The equipment bay in a drone's nose has a hinged cover. Its rear needs a fixed wall that carries the cover's hinges and, outside, the generator's controller.

Sideways sizes count from the middle, heights from the ring plate it stands on.

- Front face 139 mm ahead of the aircraft's centre; bay width 316 mm.
- M5 screws in the ring plate, 126 mm ahead of the centre, at ±24, ±92 and ±146. Those at ±24 are already in place, with 9.5 mm heads.
- Hinge pivots at ±70, height 105, 4 mm behind the front face; knuckles 8 mm thick and 32 mm long in all. The cover's leaves, 12 mm wide there, pass through the wall down to height 95. The hinges' M3 screws at ±60 and ±80, height 86.
- Controller: 0.65 kg with its fan, centre of mass about 25 mm behind the wall. M3 screws at ±53, heights 25 and 65; a 26 mm gland at 20, height 28.
- An 8 mm grommet hole at −76, height 45.
- Landings reach 17 g.
- 50 a year.

Everything here fastens to a flat wall that stands on a plate, so one sheet with one bend is enough. It is 1.5 mm 5052, which bends well, laser-cut with all its holes.

The wall is 314 mm wide and 105 mm high. Its foot points aft and takes four M5 screws. At the two screws already in place, 12 mm slots open to the rear and leave 1.25 mm around the heads, so the wall can be fitted with the controller on it.

Sheet of 1.5 mm is too thin for good M3 threads, so eight 4.2 mm holes take press-in nuts. Notches in the top edge clear the hinges' knuckles.

In a 17 g landing the controller pulls with 108 N, 25 mm behind the wall: 2.7 N·m. Under the controller the foot has no screws and bears on its rear edge, so only the 106 mm between the controller's screws counts, less the two slots: 82 × 1.5² / 6 = 31 mm³, and 2,700 / 31 = 87 MPa. 5052-H32 yields at about 190 MPa, so it holds.

The model, in CadQuery:

```python
"""Bulkhead."""

import cadquery as cq

CLEAR = {2.5: 2.9, 3: 3.4, 4: 4.5, 5: 5.5, 6: 6.6}
CLINCH_HOLE = {3: 4.2, 4: 5.4}
FRAME_INNER = -120
FRAME_HALF = 158
RING_SCREWS = [(s * x, -126) for x in (24, 92, 146) for s in (-1, 1)]
THIN_LEAD_HOLE = 8
HINGE_X = 70
HINGE_Z = 105
HINGE_HOLES = 10
BULKHEAD_T, BULKHEAD_Y, COAX_HOLE = 1.5, -139, (-76, 45)
RECTIFIER, RECTIFIER_Z, RECTIFIER_FEET = (96, 78, 46), 45, [(a * 53, b * 20) for a in (-1, 1) for b in (-1, 1)]  # on the back of the bulkhead, in the open air
GLAND_AT = (20, 28)
GLAND_D = 26
FOOT_NOTCH = 12  # the bulkhead's foot clears the two ring screws under the controller

HINGE_FOOT_Z = -19
BULKHEAD_H, BULKHEAD_FOOT = HINGE_Z, FRAME_INNER + 2
HINGE_NUTS = [(a * HINGE_X + b * HINGE_HOLES, HINGE_Z + HINGE_FOOT_Z) for a in (-1, 1) for b in (-1, 1)]
RECTIFIER_NUTS = [(x, RECTIFIER_Z + z) for x, z in RECTIFIER_FEET]
COVERED_SCREWS = [(x, y) for x, y in RING_SCREWS if abs(x) < RECTIFIER[0] / 2]
FOOT_SCREWS = [p for p in RING_SCREWS if p not in COVERED_SCREWS]


def make_bulkhead():
    t, y, half = BULKHEAD_T, BULKHEAD_Y, FRAME_HALF - 1
    front = cq.Workplane("XZ", origin=(0, y, 0))  # sketch x, y are x, z
    hinges = [(side * HINGE_X, HINGE_Z) for side in (-1, 1)]

    # bent sheet: upright wall and foot
    wall = (
        cq.Workplane("YZ")
        .moveTo(y, BULKHEAD_H)
        .lineTo(y, 2 * t)
        .tangentArcPoint((y + 2 * t, 0), relative=False)
        .lineTo(BULKHEAD_FOOT, 0)
        .lineTo(BULKHEAD_FOOT, t)
        .lineTo(y + 2 * t, t)
        .tangentArcPoint((y + t, 2 * t), relative=False)
        .lineTo(y + t, BULKHEAD_H)
        .close()
        .extrude(half, both=True)
    )

    # hinge notches and holes through the wall
    wall = (
        wall.copyWorkplane(front)
        .pushPoints(hinges).rect(35, 9).cutBlind(-t)
        .pushPoints(hinges).rect(13, 21).cutBlind(-t)
        .pushPoints(HINGE_NUTS + RECTIFIER_NUTS).circle(CLINCH_HOLE[3] / 2).cutBlind(-t)
        .pushPoints([COAX_HOLE]).circle(THIN_LEAD_HOLE / 2).cutBlind(-t)
        .pushPoints([GLAND_AT]).circle((GLAND_D + 0.5) / 2).cutBlind(-t)
    )

    # screw holes and notches in the foot
    return (
        wall.copyWorkplane(cq.Workplane("XY"))
        .pushPoints(FOOT_SCREWS).circle(CLEAR[5] / 2).cutBlind(t)
        .pushPoints([(sx, sy + FOOT_NOTCH) for sx, sy in COVERED_SCREWS])
        .slot2D(3 * FOOT_NOTCH, FOOT_NOTCH, 90)
        .cutBlind(t)
    )


result = make_bulkhead()
```
